A gripper's mounting plate is screwed to a robot's tool flange. This piece centres one on the other, so that a changed gripper returns to the same place.

- The flange has a recess to ISO 9409-1, 100 mm in diameter and 8 mm deep.
- The plate has an equal recess facing it. The two flat faces must touch.
- A bundle of cables and hoses passes through the middle, by a 60 mm bore in the flange.
- Screws carry the load, and a dowel fixes the angle; this piece only centres.
- It is fitted by hand, outdoors if need be.
- Its weight counts against the arm's payload. Quantity: 100 a year.

Two recesses that face each other need a loose ring between them. The ring is 99.94 mm in diameter, so it slips into both by hand and lets the gripper sit 0.03 mm off centre in each at nominal size.

The recesses are 16 mm deep together, and the ring is 15.5 mm long. The half millimetre makes sure that the flat faces meet and the screws clamp plate to flange, not to the ring.

Its bore is 70 mm, 10 more than the flange's, so no edge of the ring touches the cables. The 15 mm wall that remains keeps it round in the chuck and in the hand.

It is turned from a slice of 6061-T6 bar in two chuckings. The alloy is light, and the ring carries no working load. A 1 mm bevel at each outer edge leads it in.

CAD program (OpenSCAD, mm):

```openscad
// Spigot ring. Centres the adapter in the tool flange's ISO 9409-1 recess.

$fn = 192;

LEAD_IN = 1;
TOOL_PILOT = 100;
TOOL_PILOT_DEPTH = 8;

SPIGOT_L = 2 * TOOL_PILOT_DEPTH - 0.5;
SPIGOT_BORE = 70;
SPIGOT_D = TOOL_PILOT - 0.06;

// Half section as (r, z), with a lead-in at each end.
SPIGOT_RING = [
    [SPIGOT_BORE / 2, 0],
    [SPIGOT_D / 2 - LEAD_IN, 0],
    [SPIGOT_D / 2, LEAD_IN],
    [SPIGOT_D / 2, SPIGOT_L - LEAD_IN],
    [SPIGOT_D / 2 - LEAD_IN, SPIGOT_L],
    [SPIGOT_BORE / 2, SPIGOT_L]
];

rotate_extrude()
    polygon(SPIGOT_RING);
```
